Background: the rating label on top of a 3.5-inch disk drive carries its name, ratings, warnings and codes. Datum: middle of the drive's 101.6 × 146.8 outline, on the top face of its cover, plug end +y; sizes in mm.

Requirements:
- Stick to a nearly flat aluminium cover whose long edges are at x ±49.9 and carry a weld that must stay visible.
- Stay between two steel foils, each 0.2 thick. The front one ends at y −50.2. The rear one begins at y 46, except for an arch 31 wide, centred on x −19, which runs back to y 65.
- Give at least 80 cm² of printed area, some of it in the arch.
- A second label, 0.1 thick, will lie partly on this one and partly on the rear foil. Together they may rise 0.4 above the cover.
- 5 to 60 °C in moving air.
- 200,000 a year.

The second label bridges this one and the rear foil, so both should be the same height. That sets the film at 0.2 mm. With the second label on top the stack is 0.3 mm, inside the 0.4 mm allowed.

PET film with adhesive takes print and stands 60 °C. A steel-rule die cuts it, and that tool can follow any outline.

The main field is 98 × 92.6 mm. It stops 0.9 mm short of the cover's long edges and of the front foil, and 2.7 mm short of the rear foil. These gaps allow for hand placing and leave the weld in view.

A tongue runs into the arch as far as y = 50. Its corners have radii of 4 and 10 mm, and the outer corners 2 mm, because a sharp corner of film lifts first.

The part in FreeCAD (millimetres):

```python
"""Main label."""

import FreeCAD as App
import Part
from FreeCAD import Vector

FOIL_T = 0.2
MAIN_LABEL = [(-49, -49.3, 2), (49, -49.3, 2), (49, 43.3, 2), (-4, 43.3, 4), (-10.5, 50, 10), (-27.5, 50, 10), (-34, 43.3, 4), (-49, 43.3, 2)]

corners = MAIN_LABEL
thickness = FOIL_T

points = [Vector(x, y, 0) for x, y, r in corners]
outline = Part.makePolygon(points + points[:1])
piece = Part.Face(outline).extrude(Vector(0, 0, thickness))
for x, y, r in corners:
    middle = Vector(x, y, thickness / 2)
    edge = min(piece.Edges, key=lambda e: e.CenterOfMass.distanceToPoint(middle))
    piece = piece.makeFillet(r, [edge])

result = piece
Part.show(result)
```
